Where the lead leaves a steering servo, this part holds it and keeps the case edge off it.
- Lead: three cores of 1.3 mm side by side, 3.9 x 1.3 in all.
- Case: an end wall 1.0 thick with a notch 6 wide and 2.5 high, entered from below through a 7 mm mouth. A tongue on the bottom cover then closes the notch.
- It is threaded on the lead first, and goes in together with the circuit board.
- The lead gets tugged outward and bent in every direction.
- The servo is tilted into a 41 mm chassis opening with the lead fitted; the case is 40.2 long, so whatever stands outside the wall must be low and short.
- 50,000 a year.

The grip comes from the notch. The neck is 6.4 x 2.9 for an opening of 6 x 2.5, so closing the cover squeezes it by 0.2 on every side onto the lead, whose slot is moulded at the lead's own 3.9 x 1.3.

A tug outward is taken by the inner flange, 1 mm thick and 0.8 larger than the notch all round. Outside, the tilt into the chassis rules out a tall flange. The nose is no higher than the neck and catches the wall mainly at its sides. It tapers over 2.5 mm to 5.6 x 2.7, which eases the bend in the lead, and a chamfer rounds off the slot's mouth.

EPDM stays elastic under the lasting squeeze. The mould parts along the plane of the lead, with a slide for the slot.

CAD program (CadQuery, mm):

```python
"""Grommet. Squeezed in its notch, it grips the flat lead; the end wall of the case stands between its flange and its nose."""

import cadquery as cq

LEAD_IN = 0.3
WIRE_D = 1.3
NOTCH_W = 6
NOTCH_H = 2.5
SQUEEZE = 0.2
NECK_L = 1.2
FLANGE, FLANGE_T, NOSE_W, NOSE_H, NOSE_L, NOSE_R = 0.8, 1, 5.6, 2.7, 2.5, 0.5


def lead_section():
    """The three cores side by side, seen along y."""
    return cq.Workplane("XZ").slot2D(3 * WIRE_D, WIRE_D)


neck_h = NOTCH_H + 2 * SQUEEZE
neck = cq.Workplane("XZ").rect(NOTCH_W + 2 * SQUEEZE, neck_h).extrude(NECK_L / 2, both=True)
flange = (
    cq.Workplane("XZ")
    .workplane(offset=NECK_L / 2)
    .rect(NOTCH_W + 2 * FLANGE, NOTCH_H + 2 * FLANGE)
    .extrude(FLANGE_T)
    .edges("|Y")
    .fillet(FLANGE)
)
nose_root = cq.Sketch().rect(NOTCH_W + 2 * FLANGE, neck_h).vertices().fillet(NOSE_R)
nose_tip = cq.Sketch().rect(NOSE_W, NOSE_H).vertices().fillet(NOSE_R)
nose = (
    cq.Workplane("XZ")
    .workplane(offset=-NECK_L / 2)
    .placeSketch(nose_root, nose_tip.moved(cq.Location((0, 0, -NOSE_L))))
    .loft(ruled=True)
)

grommet = (
    neck.union(flange)
    .union(nose)
    .cut(lead_section().extrude(2 * NOSE_L, both=True))
    .faces(">Y")
    .wires(cq.selectors.LengthNthSelector(0))
    .edges()
    .chamfer(LEAD_IN)
)

result = grommet
```
